Ink for a coating machine stands in a glass vial on the front of a moving hood. The operator lifts the vial out by hand. This holder carries it.

- Vial: 25 mm across, 108 mm tall, 40 mL, about 80 g when full.
- The hood's face is upright painted steel, 1.5 mm thick, and can be reached from behind before the hood is fitted.
- The vial's axis stands 17 mm in front of the face, where a suction tube comes down.
- A window edge in the hood lies 33 mm to the left of the axis; keep clear of it.
- The face ends 15 mm to the right of the axis. From 16 mm above the vial's foot it widens downward, to 32 mm at 2 mm below the foot. Nothing stands beside the hood there.
- The last 5 mL of ink must be visible from the front.
- The hood stops from 100 mm/s within 2 mm.
- Drips of strong solvent will run down the holder.
- Quantity: 60 a year.

The loads are tiny: stopping takes 0.1² / (2 x 0.002) = 2.5 m/s², or 0.2 N on a full vial. Solvent and glass decide the material. Acetal withstands the drips, needs no coating and is kind to glass. A mould would not pay at 60 a year, so the holder is milled from a block.

It is 37 mm wide, 34 deep and 49 high, with 9 mm bevels on the front corners. From 25 mm up, its right side stands as much as 3.5 mm past the edge of the hood's face. That does no harm: nothing passes there, and both screws sit lower, where the face is wide enough. The well is 26 mm across, 1 mm wider than the vial, and 36 mm deep, a third of the vial's height.

A window 15 mm high is cut right across the front, starting 3 mm above the well's floor. It shows about the last 6 mL. The rear of the well stays whole and carries the upper ring.

Below the well is 13 mm of solid plastic. Two M4 screws from behind the hood enter there, so no screw can touch the vial.

The part in OpenSCAD (millimetres):

```openscad
// Vial holder. The origin is on the vial's axis at the holder's underside; y points back to the hood, z up.
// FACE_Y, VIAL_Y, VIAL_Z, HOLDER_Z and HOLDER_WINDOW are places in the machine; only their differences count here.

$fn = 96;

PITCH = 0.7;  // M4
FACE_Y = -41;
HOOD_T = 1.5;
VIAL_Y = -58;
VIAL_D = 25;
VIAL_Z = 400;
HOLDER_W = 37;
HOLDER_Z = 387;
HOLDER_H = 49;
HOLDER_BEVEL = 9;
HOLDER_WINDOW = [403, 418];
HOLDER_WINDOW_BACK = 3;

// Vial holder screws
SCREW_D = 4;
SCREW_LENGTH = 12;
SCREW_SPACING = 16;
SCREW_Z = 6;

half = HOLDER_W / 2;
back = FACE_Y - VIAL_Y;
eps = 0.01;

// Threads that run so many pitches past the screws' tips.
module tapped_holes(past = 3) {
    for (x = [-SCREW_SPACING / 2, SCREW_SPACING / 2])
        translate([x, back + HOOD_T, SCREW_Z])
            rotate([90, 0, 0])
                cylinder(d = SCREW_D, h = SCREW_LENGTH + past * PITCH);
}

module holder() {
    difference() {
        linear_extrude(HOLDER_H)
            polygon([
                [-half, back],
                [-half, HOLDER_BEVEL - back],
                [HOLDER_BEVEL - half, -back],
                [half - HOLDER_BEVEL, -back],
                [half, HOLDER_BEVEL - back],
                [half, back]
            ]);

        translate([0, 0, VIAL_Z - HOLDER_Z])
            cylinder(d = VIAL_D + 1, h = HOLDER_H);

        // shows the last of the ink
        translate([-half - eps, -back - eps, HOLDER_WINDOW[0] - HOLDER_Z])
            cube([
                HOLDER_W + 2 * eps,
                back + HOLDER_WINDOW_BACK + eps,
                HOLDER_WINDOW[1] - HOLDER_WINDOW[0]
            ]);

        tapped_holes();
    }
}

holder();
```
